- Job: touch the underside of a drive's card inside a socket and lead its signal down to the board.
- Measured from the socket's mouth (y = 0, inward negative) and the board's top (z = 0).
- The card's underside is screwed down at z = 2.2, whatever its thickness. It reaches y = -4.4. Before the screws are in, it can press the touching point down to z = 2.13.
- A plastic holder is moulded round the strip from y = -7.6 to -10.4, z = 1.1 to 3.1. Above z = 2.0 it has a groove behind y = -9.0, which the strip must miss.
- Solder pad under the holder: y = -8.9 to -10.1.
- Pitch 0.6. The slot round each spring is 0.36 wide at y = -5.2 and 0.32 at y = -0.8, with its floor at z = 1.1.
- Force at least 0.2 N; pairs of 85 ohms.
- Quantity: 560,000 a year.

Since the card's underside is always at one height, this beam has no thickness tolerance to absorb and can be short: 5.6 from crest to holder. That also shortens the signal's path.

Phosphor bronze strip, 0.3 thick, is stamped, formed and plated. The crest rests at z = 2.51, so the card bends it 0.31. With a mean width of 0.31 that gives 110,000 x 0.31 x 0.3³ x 0.31 / (4 x 5.6³) = 0.41 N. The root, 0.36 wide, sees 0.41 x 5.6 / 0.0054 = 425 MPa, and about 520 MPa if a loose card presses it to z = 2.13. Spring temper is needed.

The arm enters the plastic at z = 1.80 and turns down at y = -8.5, in front of the groove. That bend stops it from being drawn out forward, and the step from 0.36 to 0.26 inside the holder stops it from being pushed back. The foot lies flat on its pad.

CAD program (CadQuery, mm):

```python
"""Lower contact."""

import math

import cadquery as cq

BEAM_T = 0.3
BEAM_R = 0.75
LEAD_IN = 0.3
PLAY = 0.1
CARD_Z = 3.05  # middle of the slot for the drive's 1.57 card
SOCKET_H = 2 * CARD_Z
CONTACTS, CONTACT_PITCH, CONTACT_W = 28, 0.6, 0.26
POINT_Y, CREST_Y, ARM_Y, POINT_Z, ARM_Z = -1.05, -2, -3.4, 1.1, 1.25  # a beam's bends; heights from the slot's middle
POINT_W, ROOT_W, ANCHOR_L = 0.16, 0.36, 0.4  # wide in air and narrow in plastic, for 85 ohms
UPPER_TAIL = (-10.9, -11.1, -12.3)  # knee, heel, toe
LOWER_TAIL = (-8.5, -8.9, -10.1)
UPPER_FRONT, LOWER_FRONT = -8.9, -7.6  # the upper beams are longer, since they take up the card's tolerance
BEAMS = {  # side of the card, height of the crest's corner, front of the carrier, tail, ends of a wide leg
    "Upper contact": (1, 3.26, UPPER_FRONT, UPPER_TAIL, (-11.8, -10.2)),
    "Lower contact": (-1, 2.45, LOWER_FRONT, LOWER_TAIL, ()),
}
COMB_D = 5.2
CONTACT_XS = [(i - (CONTACTS - 1) / 2) * CONTACT_PITCH for i in range(CONTACTS)]
WIDE_PITCH = 1.27


def symmetric(half):
    """A closed outline from its right half."""
    return [*half, *[(-x, y) for x, y in reversed(half)]]


def tail(z, thickness, knee, heel, toe):
    """Middle line, in y and z, of a strip that drops from a height to its solder foot."""
    return [(knee, z), (heel, thickness / 2), (toe, thickness / 2)]


def strip_side(path, offset, radius):
    """One side of a bent strip, at an offset from its middle line: first point, arcs of the bends, last point."""
    points = [cq.Vector(y, z) for y, z in path]
    steps = [(b - a).normalized() for a, b in zip(points, points[1:])]
    normals = [cq.Vector(-step.y, step.x) for step in steps]
    arcs = []
    for corner, a, b in zip(points[1:-1], normals, normals[1:]):
        reach = math.copysign(radius, a.cross(b).z)  # to the bend's centre, left or right of the line
        centre = corner + (a + b) * (reach / (1 + a.dot(b)))
        arcs.append([centre + n * (offset - reach) for n in (a, (a + b).normalized(), b)])
    return points[0] + normals[0] * offset, arcs, points[-1] + normals[-1] * offset


def formed_strip(half, path, thickness, radius):
    """A contact from half its outline, in x and y, and its middle line, in y and z."""
    left_start, left_arcs, left_end = strip_side(path, thickness / 2, radius)
    right_start, right_arcs, right_end = strip_side(path, -thickness / 2, radius)
    strip = cq.Workplane("YZ").moveTo(left_start.x, left_start.y)
    for start, middle, end in left_arcs:
        strip = strip.lineTo(start.x, start.y).threePointArc((middle.x, middle.y), (end.x, end.y))
    strip = strip.lineTo(left_end.x, left_end.y).lineTo(right_end.x, right_end.y)
    for start, middle, end in reversed(right_arcs):
        strip = strip.lineTo(end.x, end.y).threePointArc((middle.x, middle.y), (start.x, start.y))
    strip = strip.lineTo(right_start.x, right_start.y).close().extrude(WIDE_PITCH, both=True)
    outline = cq.Workplane("XY").polyline(symmetric(half)).close().extrude(SOCKET_H, both=True)
    return strip.intersect(outline)


def beam_shape(kind):
    """Half a beam's outline from its toe to its point, and its middle line: ramp, crest, arm and tail."""
    side, crest, front, foot, leg = BEAMS[kind]
    slim, wide, arm = CONTACT_W / 2, ROOT_W / 2, CARD_Z + side * ARM_Z
    steps = [(slim, leg[0]), (wide, leg[0]), (wide, leg[1]), (slim, leg[1])] if leg else []
    half = [(slim, foot[-1]), *steps, (slim, front - ANCHOR_L), (wide, front - ANCHOR_L), (wide, front + ANCHOR_L),
            (slim, -COMB_D), (slim, POINT_Y - LEAD_IN), (POINT_W / 2, POINT_Y + PLAY)]
    return half, [(POINT_Y, CARD_Z + side * POINT_Z), (CREST_Y, crest), (ARM_Y, arm), *tail(arm, BEAM_T, *foot)]


def make_lower_contact():
    return formed_strip(*beam_shape("Lower contact"), BEAM_T, BEAM_R)


result = make_lower_contact().translate((CONTACT_XS[0], 0, 0))
```
